The main back pad of a weight bench needs a stiff base that holds its foam and takes its screws. Measured along the backrest from the hinge, the pad runs from 44 to 585 mm and is 290 mm wide, with a V cut into its far end that reaches back to 513 mm in the middle; foam and cover turn round the base's edge, and the cover is fixed underneath. It rests on two rails, each 20 mm wide and 60 mm from the middle, with M8 screws into them at 86 and 486 mm and two more into a joining plate at 470 mm, 26 mm from the middle; the screws' pronged nuts have barrels 10 mm in diameter and 10 mm long, the user's back brings 1,470 N, and 20,000 are needed yearly.

Staples, pronged nuts and a flat free outline all suit plywood, cut on a router.

The thickness is 12 mm, which hides the 10 mm nut barrels. Between the rails the board spans 100 mm. Even if the whole 1,470 N fell on a strip 100 mm long, it would see 1,470 x 100 / 8 / 2,400 = 7.7 MPa.

The outline follows the pad's, 17 mm inside it all round, so that foam covers every edge. This makes the board 256 mm wide and about 510 mm long, with the V repeated at its far end. The V's root is rounded by 87 mm and the corners at the hinge by 13 mm.

Six 10 mm holes take the nuts. The pair for the joining plate stays 24 mm from the V's edge.

CAD program (CadQuery, mm):

```python
"""Back board."""

import cadquery as cq

SPINE = (40, 80, 8)
RAIL = (40, 20, 4)
PLATE = 4
GAP = 0.5
FLANGE_T = 1.5
BACK_HUB_L = RAIL[1] + 8
BACK_SCREWS = (86, 486)
TIE_SCREWS = (470,)
TIE_Y = 26
BOARD_T = 12
BOARD_IN = 17
BACK_PLAN = [(44, 145, 30), (604, 145, 19), (496, 0, 70)]
TEE_D = 10
SIDE_Y = SPINE[1] / 2
BACK_Y = SIDE_Y + PLATE + GAP + FLANGE_T + BACK_HUB_L / 2
BACK_HOLES, TIE_HOLES = ([(x, s * y) for x in xs for s in (-1, 1)] for xs, y in (
    (BACK_SCREWS, BACK_Y), (TIE_SCREWS, TIE_Y)))


def inset(corners, by):
    """The corners (x, y, radius) of the outline that runs by inside the given one."""
    points = [cq.Vector(x, y) for x, y, _ in corners]
    inward = 1 if sum(p.cross(q).z for p, q in zip(points, points[1:] + points)) > 0 else -1
    moved = []
    for before, p, after, (*_, r) in zip(points[-1:] + points, points, points[1:] + points, corners):
        a, b = (cq.Vector(0, 0, inward).cross(v).normalized() for v in (p - before, after - p))
        q = p + (a + b) * (by / (1 + a.dot(b)))
        moved.append((q.x, q.y, r and max(r - by if a.cross(b).z * inward > 0 else r + by, 2)))
    return moved


def mirrored(half):
    return half + [(x, -y, r) for x, y, r in reversed(half) if y]


BOARD = inset(mirrored(BACK_PLAN), BOARD_IN)

part = cq.Workplane("XY").polyline([c[:2] for c in BOARD]).close().extrude(BOARD_T)
for x, y, r in BOARD:
    part = part.edges(cq.selectors.NearestToPointSelector((x, y, BOARD_T / 2))).fillet(r)

result = (
    part.faces(">Z")
    .workplane(origin=(0, 0, 0))
    .pushPoints(BACK_HOLES + TIE_HOLES)
    .hole(TEE_D)
)
```
